- Closes the lower eye of a gas-spring balancer on a robot's shoulder, and keeps the roller bearing's outer ring in place.
- Datum: the eye's outer face, 150 mm in diameter, with an 80 mm bore and twelve M6 threads on a 132 circle.
- The bearing, 80 mm outside, lies with its ring 25 mm below that face.
- On the pin's end, a 46 mm washer and a screw head stand 15 mm above the bearing and turn against the eye.
- A grease outlet enters the bore 18 mm below the face, midway between two of the threads. It must stay open.
- The spring's 39 kN goes through the bearing; only small end forces reach this part.
- Dust and splashes. 1,500 a year.

All the functions are round, so the cap is turned from C45, drilled and painted.

A spigot of 79.94 mm enters the eye's bore and reaches the bearing's outer ring 25 mm down. It is hollowed to 70 mm, so it presses only on the outer ring with a 5 mm rim and leaves 10 mm of air above the turning screw head.

The long spigot would cover the grease outlet. A 6 mm hole through its wall, 18 mm below the flange and midway between two screw holes, keeps the way open. The cap fits in twelve positions, so the fitter has to turn this hole to the outlet.

The flange is 150 mm across, as wide as the eye, and 6 mm thick under its twelve M6 screws. Inside their circle the cap rises to 12 mm.

The model, in CadQuery:

```python
"""Lower eye cap."""

import math
import cadquery as cq

PLAY = 0.06  # off the diameter of a spigot or plugged shaft
CLEARANCE = {3: 3.4, 4: 4.5, 5: 5.5, 6: 6.6, 8: 9, 10: 11, 12: 13.5, 16: 17.5, 20: 22}

LOWER_PIN = (384, -172, 386)  # where the bearing's pin leaves the robot's casting, in the robot's coordinates; the eye's outer face looks toward -y
EYE_FAR = -264
PIN_COLLAR = 44
EYE_PORTS = [(-203, 285), (-246, 105)]  # grease inlet and outlet, one each side of the bearing: y, angle
LOWER_EYE = (150, 66, 12)
CAP_FLANGE, CAP_TOP = 6, 12


def eye_cap(d, radius, count, edge=1):
    """Its spigot holds the bearing's outer ring, and has a hole in line with the eye's grease outlet."""
    depth, (y, angle) = LOWER_PIN[1] - PIN_COLLAR - 23 - EYE_FAR, EYE_PORTS[1]
    flange = (
        cq.Workplane("XY")
        .circle(d / 2)
        .extrude(CAP_FLANGE)
        .edges("%CIRCLE")
        .chamfer(edge)
        .faces(">Z")
        .workplane()
        .polarArray(radius, 0, 360, count)
        .hole(CLEARANCE[6])
    )
    top = (
        cq.Workplane("XY")
        .circle(radius - 8)
        .extrude(CAP_TOP)
        .faces(">Z")
        .edges()
        .chamfer(edge)
    )
    spigot = (
        cq.Workplane("XY")
        .circle((80 - PLAY) / 2)
        .circle(70 / 2)
        .extrude(-depth)
        .faces("<Z")
        .edges()
        .chamfer(edge)
    )
    outward = (math.cos(math.radians(angle)), math.sin(math.radians(angle)), 0)
    outlet = (
        cq.Workplane(cq.Plane(origin=(0, 0, EYE_FAR - y), xDir=(0, 0, 1), normal=outward))
        .circle(6 / 2)
        .extrude(40)
    )
    return flange.union(top).union(spigot).cut(outlet)


result = eye_cap(*LOWER_EYE)
```
